Inside a metal console case, 230 V parts must be shut off from low-voltage leads and from drips through the deck, 300 covers a year. From the inlet's centre line, the rear wall's inner face and the floor: the inlet's flange is 48 mm wide and reaches 41.5 mm up; a switch body 19 mm wide, on a 1.5 mm plate on the wall, sits 51 mm towards the case's middle and reaches 31 mm up; the supply, 30 mm high, has its terminal end 62.7 mm from the wall and spans 63.5 mm towards the middle and 33.5 the other way. Two M3 standoffs, 7.5 mm high, stand 70.5 mm towards the middle, 17.25 and 57.25 mm from the wall. Screw heads hang down to 44.2 mm above the floor, and a 2 mm earth lead must leave along the floor towards the middle, 8 mm from the wall. The display's 3.5 mm lead passes over the switch, as low as 38.2 mm above the floor, and turns up through the deck 36.5 mm towards the middle. The other way, a corner post that stands 6 mm in from the wall begins 36.5 mm from the inlet's centre line.

The cover needs insulation that won't feed a flame, so it is ABS V0. I print it: the shape is a one-off box, and a mould for 300 a year wouldn't pay. It prints standing on its front wall.

The walls are 1.6 mm. The roof has two heights: 33 mm inside over the switch, and 42 mm over the inlet, 0.5 above its flange. Its top is then at 43.6 mm, just under the screw heads.

The front reaches 6 mm over the supply's end, so the terminals lie well inside. There the front wall is cut to clear the supply by 0.5 mm above and 1 mm at the sides. At the rear the hood ends 0.2 mm from the switch plate. But the plate stops 28 mm short of the inlet's centre line, and from there on the case wall is 1.7 mm away, where water on the flat roof would run in over the inlet. So I close this joint with a 3 mm bead of neutral-cure silicone along the whole rear edge of the roof and its step, once the hood is screwed down and before the deck goes on. Over the inlet the bead is pressed into the gap and wiped flush, as the screw heads hang only 0.6 mm above the roof. Whoever takes the hood off cuts the bead, and lays a new one afterwards.

A flange on the side towards the middle rests on the two standoffs. A notch 5 mm high at the rear of that side lets the earth lead out.

CAD program (FreeCAD, mm):

```python
"""Mains hood.

The origin is the middle of the case, at the ground it stands on. The inlet's centre line is at x = 155,
the rear wall's inner face at y = 147.25 and the floor at z = 6.5; the case's middle lies towards -x.
"""

import FreeCAD as App
import Part
from FreeCAD import Vector

DEPTH = 299.5
WALL = 2.5
REAR = DEPTH / 2
FOOT = 4
FLOOR = FOOT + WALL
FIT = 0.2
PLATE_T = 1.5
BOARD_Z = FOOT + 10
SUPPLY = (140, 35, 97, 99, 30)
HOOD_T, HOOD_STEP, HOOD_LOW, HOOD_HIGH, HOOD_SCREWS = 1.6, 124, 39.5, 48.5, [(84.5, y) for y in (90, 130)]
CLEAR_3 = 3.4


def slab(x, y, w, d, low, high):
    return Part.makeBox(w, d, high - low, Vector(x - w / 2, y - d / 2, low))


AC_Y = SUPPLY[1] + SUPPLY[3] / 2

left, right = (SUPPLY[0] + s * (SUPPLY[2] / 2 + 1) for s in (-1, 1))
front, rear, low = AC_Y - 6, REAR - WALL - PLATE_T - FIT, FLOOR + 0.5  # silicone seals the roof's rear edge


def arch(t, length):
    """The hood's stepped outline, grown by t and run forward from the rear."""
    outline = [
        (left - t, low),
        (right + t, low),
        (right + t, HOOD_HIGH + t),
        (HOOD_STEP - t, HOOD_HIGH + t),
        (HOOD_STEP - t, HOOD_LOW + t),
        (left - t, HOOD_LOW + t),
    ]
    points = [Vector(x, rear, z) for x, z in outline]
    return Part.Face(Part.makePolygon(points + points[:1])).extrude(Vector(0, -length, 0))


screw_holes = [Part.makeCylinder(CLEAR_3 / 2, HOOD_T, Vector(x, y, BOARD_Z)) for x, y in HOOD_SCREWS]

hood = arch(HOOD_T, rear - front)
hood = hood.cut(arch(0, rear - front - HOOD_T))
hood = hood.cut(slab(SUPPLY[0], front, right - left, 2 * HOOD_T, low, FLOOR + SUPPLY[4] + 0.5))
hood = hood.fuse(slab(left - HOOD_T - 4, (front + rear) / 2 - 2, 8, rear - front - 4, BOARD_Z, BOARD_Z + HOOD_T))
hood = hood.cut(slab(left, rear, 4 * HOOD_T, 18, low, low + 5))  # for the deck's earth lead
for hole in screw_holes:
    hood = hood.cut(hole)

result = hood.removeSplitter()
Part.show(result)
```
